The handle head of a stacker's tiller is a two-part shell with a closed grip on each side, and this is its rear half. From the tiller's pitch axis, y rearward and z up the arm, it meets the front half at y 0 and clamps a 60 mm square arm that ends at z 255, with a 12 mm cross pin at (16, 225); it holds a throttle sensor (screws at x ±10, z 434) whose 6 mm hexagon shaft crosses at (34, 412) and turns ±15°, a circuit board at y 30 (54 x 50 pattern about z 335), three 12 mm push buttons at z 380, x -20, 0 and 20, and half the 20 mm neck of a safety switch in the top at z 455. Two hands pull with 300 N; 200 a year.

Grips, bosses and ribs in one shell call for moulding, and glass-filled PA6 is stiff and tough enough for handles that get knocked. At 200 a year the tool has to serve for several years, so it stays simple: two halves, no slides.

The shell has 3 mm walls and 1.5° of draft. Its ends lean 3°, since the mould's halves shut on each other there. The throttle's hole runs across the mould's draw, so it is drilled afterwards, at 7.5 mm to clear the hexagon's 6.9 corners.

Three ribs grip the arm, and two of them hold the cross pin between them, so the head can't slide off. Twelve bosses with 3.9 pilots take tapping screws from the front half: eight along the body, four in the grips, where the hands would otherwise work the joint open. Board, sensor and buttons sit on bosses of their own. Inside corners are rounded where walls meet, at the ribs and where the grips leave the body. The bosses' feet are still drawn sharp, and glass-filled PA6 cracks from sharp corners, so they must get a 0.5 mm radius before the tool is cut.

The part in FreeCAD (millimetres):

```python
"""Head rear."""

import math
import FreeCAD as App
import Part
from FreeCAD import Vector

X, Y, Z = Vector(1, 0, 0), Vector(0, 1, 0), Vector(0, 0, 1)
TOP, SIDE, FRONT = (X, Y, Z), (Y, Z, X), (X, Z, Y)  # across, up, and the way it is extruded
BOTH = (1, -1)


def tan(degrees):
    return math.tan(math.radians(degrees))


def pair(u, v):
    """Two places, left and right."""
    return [(u, v), (-u, v)]


def grid(du, dv, u=0, v=0):
    """Four places, du and dv to each side of (u, v)."""
    return [(u + a * du, v + b * dv) for a in BOTH for b in BOTH]


def shifted(places, u, v):
    return [(a + u, b + v) for a, b in places]


ARM_W = 60
ARM_TOP = 255
GAS_PIN = (16, 225)
HEAD_W, HEAD_WALL, MOULD_DRAFT, END_DRAFT = 110, 3, 1.5, 3  # the ends lean more, since the mould's halves shut on each other in their openings
ROOT_R, RIB_R, LOOP_ROOT_R = HEAD_WALL / 2, 1, 2  # where walls meet, at the ribs, and where the loops leave the head
HEAD_ROWS = [(112, 74, 12), (235, 78, 14), (300, 90, 20), (400, 100, 24), (455, 98, 24)]  # height, depth, corner radius
HEAD_TOP = HEAD_ROWS[-1][0]
BODY_SCREWS = pair(41, 135) + pair(41, 192) + pair(36, 287) + pair(36, 436)
LOOP_SCREWS, HEAD_PILOT = pair(213, 375) + pair(125, 300), 11.5
HEAD_RIBS = (163, GAS_PIN[1] - 7.2, GAS_PIN[1] + 7.2)
LOOP_HALF, LOOP_TOP, LOOP_BAR, LOOP_WINDOW, LOOP_ROOT, LOOP_T = 228, 451, 30, 333, 238, 28
THROTTLE_AT = (34, 412)
THROTTLE_HOLE = 7.5
THROTTLE_HOLES, BUTTONS, BUTTON_SEAT, BUTTON_PAD = pair(10, 434), [(-20, 380), (0, 380), (20, 380)], 48.5, 45
TILLER_BOARD_Z = 335
TILLER_BOARD_Y = 30
TILLER_BOARD_HOLES = grid(27, 25)


def outline(corners, view, at):
    """A wire through corners (u, v), or (u, v, radius) where they are rounded."""
    across, up, out = view
    points = [across * c[0] + up * c[1] + out * at for c in corners]
    count = len(points)
    turns = []
    for i, p in enumerate(points):
        r = corners[i][2] if len(corners[i]) > 2 else 0
        if r > 0:
            a = (points[i - 1] - p).normalize()
            b = (points[(i + 1) % count] - p).normalize()
            half = a.getAngle(b) / 2
            reach = r / math.tan(half)
            middle = p + (a + b).normalize() * (r / math.sin(half) - r)
            turns.append((p + a * reach, middle, p + b * reach))
        else:
            turns.append((p, None, p))
    edges = []
    for i, (start, middle, end) in enumerate(turns):
        if middle is not None:
            edges.append(Part.Arc(start, middle, end).toShape())
        edges.append(Part.LineSegment(end, turns[(i + 1) % count][0]).toShape())
    return Part.Wire(edges)


def mirrored(corners):
    """The right half of an outline, and its left half."""
    return corners + [(-u, *rest) for u, *rest in corners[::-1] if u]


def oblong(us, vs, r=0):
    """A rectangle between limits."""
    return [(us[0], vs[0], r), (us[1], vs[0], r), (us[1], vs[1], r), (us[0], vs[1], r)]


def about(middle, size):
    return middle - size / 2, middle + size / 2


def pad(corners, view, span):
    """Extrudes an outline of that view between two coordinates."""
    a, b = sorted(span)
    return Part.Face(outline(corners, view, a)).extrude(view[2] * (b - a))


def head_body(wall=0.0):
    """The half of the head toward +y with its two loops, less a wall."""
    half, low, top = HEAD_W / 2 - wall, HEAD_ROWS[0][0], LOOP_TOP - wall
    bar, out = LOOP_BAR - wall, LOOP_HALF - wall
    face_y = LOOP_T / 2 - wall
    loops = pad(mirrored([(out, top, 62 - wall), (out, 292 + wall, 75 - wall), (HEAD_W / 2 + 15, LOOP_ROOT + wall, 30)]), FRONT, (0, face_y))
    loops = loops.cut(pad(oblong((bar - LOOP_HALF, LOOP_HALF - bar), (LOOP_WINDOW - wall, LOOP_TOP - bar), 34 + wall), FRONT, about(0, LOOP_T)))
    loops = loops.makeFillet(13 - wall, [e for e in loops.Edges if e.CenterOfMass.y > face_y - 0.1])

    # the rows reach below y = 0, where the body is then cut off flat
    below = 10
    rows = []
    for z, depth, r in HEAD_ROWS:
        y = depth / 2 - wall
        rows.append(outline(mirrored([(half + below * tan(MOULD_DRAFT), -below), (half - y * tan(MOULD_DRAFT), y, r - wall)]), TOP, z))
    body = Part.makeLoft(rows, True, False, False, 8)
    lean = 60 * tan(END_DRAFT)
    body = body.common(pad([(0, low + wall), (60, low + wall + lean), (60, HEAD_TOP - wall - lean), (0, HEAD_TOP - wall)], SIDE, about(0, 2 * HEAD_W)))
    if wall:
        ends = sorted(body.Faces, key=lambda f: f.CenterOfMass.z)
        body = body.makeFillet(ROOT_R, [e for end in (ends[0], ends[-1]) for e in end.Edges if e.CenterOfMass.y > 1])
    body = body.fuse(loops).removeSplitter()

    # the edges where the loops meet the sides of the head
    roots = [
        e for e in body.Edges
        if e.CenterOfMass.y > 1
        and all(v.Y < face_y + 0.1 and abs(abs(v.X) - (half - v.Y * tan(MOULD_DRAFT))) < 0.01 for v in e.Vertexes)
    ]
    return body.makeFillet(LOOP_ROOT_R + wall, roots)


def cones(d, places, span, taper):
    """Bosses or wells along y with draft: d at the first coordinate, wider by the taper at the second."""
    a, b = span
    return [Part.makeCone(d / 2, d / 2 + (b - a) * tan(taper), b - a, Vector(x, a, z), Y) for x, z in places]


def head_wells():
    """What the mould's outer half sinks into a shell."""
    wells = cones(7, BODY_SCREWS, (HEAD_PILOT + HEAD_WALL, 60), 0.6)
    wells += [Part.makeCylinder(16 / 2, 60 - BUTTON_SEAT, Vector(x, BUTTON_SEAT, z), Y) for x, z in BUTTONS]
    return wells


def head_shell():
    """Ribs clamp the arm, and two of them take its cross pin between them."""
    room = head_body(HEAD_WALL)
    room = room.cut([pad([(0, z - 0.7), (50, z - 1.2), (50, z + 1.2), (0, z + 0.7)], SIDE, about(0, HEAD_W)) for z in HEAD_RIBS])
    room = room.makeFillet(RIB_R, [e for e in room.Edges if e.CenterOfMass.y > 1 and any(abs(e.CenterOfMass.z - z) < 1.5 for z in HEAD_RIBS)])
    posts = cones(10.5, BODY_SCREWS + LOOP_SCREWS, (0, 60), 0.6)
    posts += cones(6, shifted(TILLER_BOARD_HOLES, 0, TILLER_BOARD_Z), (TILLER_BOARD_Y, 60), 0.6)
    posts += cones(6, THROTTLE_HOLES, (THROTTLE_AT[0] - 8, 60), 0.6)
    posts += cones(18, BUTTONS, (BUTTON_PAD, 60), 0.6)
    room = room.cut(posts)

    part = head_body().cut([room] + head_wells())
    part = part.cut(pad(mirrored([(ARM_W / 2 + 0.45, 0), (ARM_W / 2 + 0.1, ARM_W / 2, 4)]), TOP, (0, ARM_TOP)))
    part = part.cut(pad(mirrored([(10.4, 0), (10.1, 10.1, 9)]), TOP, (HEAD_TOP - 2 * HEAD_WALL, HEAD_TOP)))
    pilots = cones(3.9, BODY_SCREWS + LOOP_SCREWS, (0, HEAD_PILOT), -0.6)
    pilots += cones(2.4, shifted(TILLER_BOARD_HOLES, 0, TILLER_BOARD_Z), (TILLER_BOARD_Y, TILLER_BOARD_Y + 11), -0.6)
    pilots += cones(2.4, THROTTLE_HOLES, (THROTTLE_AT[0] - 8, THROTTLE_AT[0] + 10), -0.6)
    pilots += cones(12.3, BUTTONS, (BUTTON_PAD, BUTTON_SEAT), -0.6)
    return part.cut(pilots)


part = head_shell()
part = part.cut(Part.makeCylinder(THROTTLE_HOLE / 2, HEAD_W, Vector(-HEAD_W / 2, *THROTTLE_AT), X))

result = part
Part.show(result)
```
